This piece joins a drone's arm tube to its folding hinge. Datum: pivot axis, x outward, z up, arm locked.

- Tube: 30 mm outside, rising 6°, its end 9 mm from the pivot; it must be replaceable and unable to twist.
- The hinge is a channel 21 mm wide, between cheeks that end 6.5 mm beyond the pivot. Thrust is stopped by two pads at z = −3, from x = −22 to −16.3 and 5.5 to 8.5 mm either side of the middle.
- Two bushes press in at the pivot: 7 mm outside, 3.8 mm long, 1 mm flange.
- A 4 x 18 mm catch pin presses in at (−17, 3); a latch bolt with a nose 10.4 mm wide closes over it.
- A 2.5 mm safety pin passes at (0, 10).
- Two 4.5 mm motor leads and a signal lead run through the middle.
- It folds down 90° against a sloping face 16.5 mm from the pivot; the hub's underside is at z = −17.
- Load: 118 N upward, 456 mm out.
- 1,200 a year.

The load makes 54 N m at the pivot, and the pads sit only 18.6 mm from it, so they take 2.9 kN. On about 27 mm² of heel that is 107 MPa, which is why the piece is milled from 7075-T6.

The knuckle is 18.8 mm wide, leaving room for the bush flanges and 0.1 mm of play each side. An 11 mm fork through it passes the leads, clears the bolt's nose by 0.3 mm each side and leaves two tines of 3.9 mm. Each tine ends in a flat heel, with an 8 mm radius where it runs into the underside.

The barrel is 33 mm outside and takes 33 mm of tube. A sawn slit and one M3 lug underneath close it, so the tube can be changed. The lug starts 29 mm from the pivot and hangs below the hub when folded. A vertical M3 through screw, 22.5 mm out, stops the tube twisting. The barrel's underside serves as the folded stop.

CAD program (CadQuery, mm):

```python
"""Arm socket. The origin is on the pivot axis; x runs along the tube, so it rises 6° from the brief's x."""

from math import acos, atan2, cos, degrees, hypot, radians, sin
import cadquery as cq

M3 = 3
CLEAR = {M3: 3.2}
SPOT_D, NUT_SPOT_D, SPOT_DEPTH = 6, 8, 0.6  # flat seats for heads and nuts on round walls
CORNER_R = 2
LUG_ROOT_R = 4  # where a clamp lug meets its ring
LEAD_IN = 0.4
SLIT_W, TUBE_PLAY = 1.5, 0.05  # the ground tubes have 0.05 to 0.1 of play until they are clamped
DIHEDRAL = 6
BRACKET_W, CHEEK_T = 33, 6
CHANNEL_W = BRACKET_W - 2 * CHEEK_T
PAD_Z = -3
SAFETY_D, SAFETY_Z = 2.5, 10
BUSH_D = 7
BUSH_FLANGE_T = 1
END_PLAY = 0.1
CATCH_AT = (-17, 3)
CATCH_D = 4
CATCH_PRESS = 0.02
ARM_D = 30
SOCKET_D, SHOULDER_X, TUBE_START, MOUTH_X = 33, 7, 9, 42
KNUCKLE_W = CHANNEL_W - 2 * (BUSH_FLANGE_T + END_PLAY)
FORK_W, FORK_END, LEAD_WAY_H = 11, 5, 27  # fork, and the way for the motor's leads
HEEL_X, TAIL_Z, TAIL_R, INSTEP_X, INSTEP_R, CHIN_X, KNUCKLE_EDGE = -21, 8, 5, -13, 8, 2, 1  # the knuckle's heel and tail
ARM_LUG_W, ARM_LUG_START, ARM_LUG_OUT, ARM_SCREW_AT = 12, 29, 24, (35.5, -20.3)
ARM_SAW_D, ARM_SAW_AT = 50, (MOUTH_X + 8.5, -16)
ROOT_BOLT_X = 22.5  # an M3 through screw with a lock nut keeps the tube from twisting

r = SOCKET_D / 2


def turned(point, angle):
    c, s = cos(radians(angle)), sin(radians(angle))
    return (point[0] * c - point[1] * s, point[0] * s + point[1] * c)


def drill(point, diameter, depth):
    """A drill along -y, from the socket's side at this x and z."""
    return cq.Workplane("XZ", origin=(point[0], r, point[1])).circle(diameter / 2).extrude(depth)


def on_arm(point):
    """A point of the locked hinge, in the arm's own x and z."""
    return turned(point, -DIHEDRAL)


def clamp_ring():
    length = MOUTH_X - SHOULDER_X
    lug = cq.Workplane("YZ", origin=(SHOULDER_X, 0, -ARM_LUG_OUT / 2)).rect(ARM_LUG_W, ARM_LUG_OUT).extrude(length)
    return (
        cq.Workplane("YZ", origin=(SHOULDER_X, 0, 0))
        .circle(r)
        .extrude(length)
        .union(lug)
        .edges("|X")
        .edges(cq.selectors.BoxSelector((SHOULDER_X, -ARM_LUG_W, -r), (MOUTH_X, ARM_LUG_W, -r + 3)))
        .fillet(LUG_ROOT_R)
    )


def knuckle():
    """Round above the pivot, with a tail that holds the catch pin and ends in the heel; its edges clear the radii between the pads and the channel's walls."""
    back_angle = degrees(atan2(TAIL_Z, HEEL_X) - acos(r / hypot(HEEL_X, TAIL_Z))) - DIHEDRAL
    back = turned((r, 0), back_angle)
    tail, heel, instep = map(on_arm, ((HEEL_X, TAIL_Z), (HEEL_X, PAD_Z), (INSTEP_X, PAD_Z)))
    return (
        cq.Workplane("XZ", origin=(0, KNUCKLE_W / 2, 0))
        .polyline([back, tail, heel, instep, (CHIN_X, -r), (SHOULDER_X, -r), (SHOULDER_X, r), (0, r)])
        .threePointArc(turned((r, 0), (90 + back_angle) / 2), back)
        .close()
        .extrude(KNUCKLE_W)
        .edges("|Y")
        .edges(cq.selectors.NearestToPointSelector((instep[0], 0, instep[1])))
        .fillet(INSTEP_R)
        .edges("|Y")
        .edges(cq.selectors.NearestToPointSelector((tail[0], 0, tail[1])))
        .fillet(TAIL_R)
        .faces("|Y")
        .edges()
        .filter(lambda e: e.Center().x < SHOULDER_X - 0.01)
        .chamfer(KNUCKLE_EDGE)
    )


lug_gap = (
    cq.Workplane("XY")
    .box(ARM_LUG_START, 2 * r, r)
    .edges("|Y")
    .fillet(CORNER_R)
    .translate((ARM_LUG_START / 2, 0, -1.5 * r))
)
fork = cq.Workplane("XY").box(FORK_END + 2 * r, FORK_W, 2 * SOCKET_D).translate(((FORK_END - 2 * r) / 2, 0, 0))
lead_way = cq.Workplane("YZ").slot2D(LEAD_WAY_H, FORK_W, 90).extrude(TUBE_START)

bore_r = (ARM_D + TUBE_PLAY) / 2
bore = (
    cq.Workplane("XY")
    .polyline(
        [
            (TUBE_START, 0),
            (TUBE_START, bore_r),
            (MOUTH_X - LEAD_IN, bore_r),
            (MOUTH_X, bore_r + LEAD_IN),
            (MOUTH_X, 0),
        ]
    )
    .close()
    .revolve(360, (0, 0, 0), (1, 0, 0))
)

socket = clamp_ring().cut(lug_gap).union(knuckle()).cut(fork).cut(lead_way).cut(bore)

for point, d in (((0, 0), BUSH_D), (on_arm(CATCH_AT), CATCH_D - CATCH_PRESS), (on_arm((0, SAFETY_Z)), SAFETY_D)):
    socket = socket.cut(drill(point, d, SOCKET_D))

for d, depth in ((SPOT_D, r - ARM_LUG_W / 2), (CLEAR[M3], r), (M3, SOCKET_D)):
    socket = socket.cut(drill(ARM_SCREW_AT, d, depth))

saw = cq.Workplane("XZ").center(*ARM_SAW_AT).circle(ARM_SAW_D / 2).extrude(SLIT_W / 2, both=True)
socket = socket.cut(saw)

for side, seat_d in ((1, SPOT_D), (-1, NUT_SPOT_D)):
    mouth = cq.Workplane("XY", origin=(ROOT_BOLT_X, 0, side * r))
    socket = socket.cut(mouth.circle(seat_d / 2).extrude(-side * SPOT_DEPTH))
    socket = socket.cut(
        cq.Workplane("XY", origin=(ROOT_BOLT_X, 0, side * r)).circle(CLEAR[M3] / 2).extrude(-side * r)
    )

result = socket
```
